In an event robot, a photo printer rides on a drawer and is turned half round to load paper. This part joins the printer to the turntable.

Positions are from the turning axis, x across and y along the printer:
- Printer: 210 x 240 mm, 7 kg, with a flat base. Its four feet are 16 mm wide and 4 mm high, on a 160 x 190 mm rectangle.
- A 25 mm wide strap over the printer holds it down at both sides.
- Turntable ring: 152 mm inside, 176 mm outside, four M4 threads on a 164 mm circle at 45 degrees to x.
- A stop post under this part must meet fixed posts at a radius of 108 mm; it stands 20 degrees from x.
- Everything passes a door opening 272 mm wide.
- Crew may lean on the printer with 70 N.

We need 30 a year.

This is a flat adapter, so it is one laser-cut sheet of 3 mm aluminium, 226 x 224 mm, well inside the 272 mm door.

The feet locate the printer: they drop through four 17.5 mm holes, and the flat base rests on the sheet. Nothing may stand proud under it, so the four turntable screws are countersunk.

At each side a 30 x 3 mm slot lets the strap pass close to the printer's wall and round the plate's edge. This is why the plate is 16 mm wider than the printer.

The stop post is a clinch standoff in a 7.1 mm hole at 108 mm radius, 11.5 mm inside the edge. The middle is cut out to 144 mm, which saves weight and still covers the whole turntable ring.

The part in build123d (millimetres):

```python
"""Turn plate."""

from math import cos, radians, sin, sqrt
from build123d import *

PLATE = 3
CLEAR = {3: 3.4, 3.5: 4, 4: 4.5, 5: 5.5, 6: 6.6}
SINK = {3.5: 7, 4: 8.96, 5: 11.2}  # countersunk heads
STRAP_W = 25
PRINTER = (210, 240, 200)
PRINTER_FEET = (160, 190)
TURNTABLE_D = 200
TURNTABLE_RING = 12
TURNING_PCD = 164
TURN_PLATE = (226, 224)
TURN_PIN_D = 7.1
TURN_PIN_R = 108
TURN_PIN_ANGLE = 20


def grid(x_pitch, y_pitch, at=(0, 0)):
    """The corners of a rectangle of holes."""
    return [(at[0] + i * x_pitch / 2, at[1] + j * y_pitch / 2) for i in (-1, 1) for j in (-1, 1)]


def bolt_circle(d):
    return grid(d / sqrt(2), d / sqrt(2))


def spots(places, points, z=0, turn=Rot()):
    """A place at each point of a hole pattern, in each of the places."""
    return [place * Pos(x, y, z) * turn for place in places for x, y in points]


def level(points, z, turn=Rot()):
    return spots([Pos()], points, z, turn)


def step(point, angle, length):
    return point[0] + length * cos(radians(angle)), point[1] + length * sin(radians(angle))


def holes(points, d):
    """Round holes in the sketch at hand."""
    with Locations(*points):
        Circle(d / 2, mode=Mode.SUBTRACT)


with BuildPart() as plate:
    with BuildSketch():
        RectangleRounded(*TURN_PLATE, 20)
        Circle(TURNTABLE_D / 2 - 2 * TURNTABLE_RING - 4, mode=Mode.SUBTRACT)
        holes(grid(*PRINTER_FEET), 17.5)  # the printer's feet drop into these
        holes([step((0, 0), TURN_PIN_ANGLE, TURN_PIN_R)], TURN_PIN_D)
        with GridLocations(PRINTER[0] + 2, 0, 2, 1):
            SlotOverall(STRAP_W + 5, 3, rotation=90, mode=Mode.SUBTRACT)
    extrude(amount=PLATE)
    with Locations(*level(bolt_circle(TURNING_PCD), PLATE)):
        CounterSinkHole(CLEAR[4] / 2, SINK[4] / 2, PLATE, 90)

result = plate.part
```
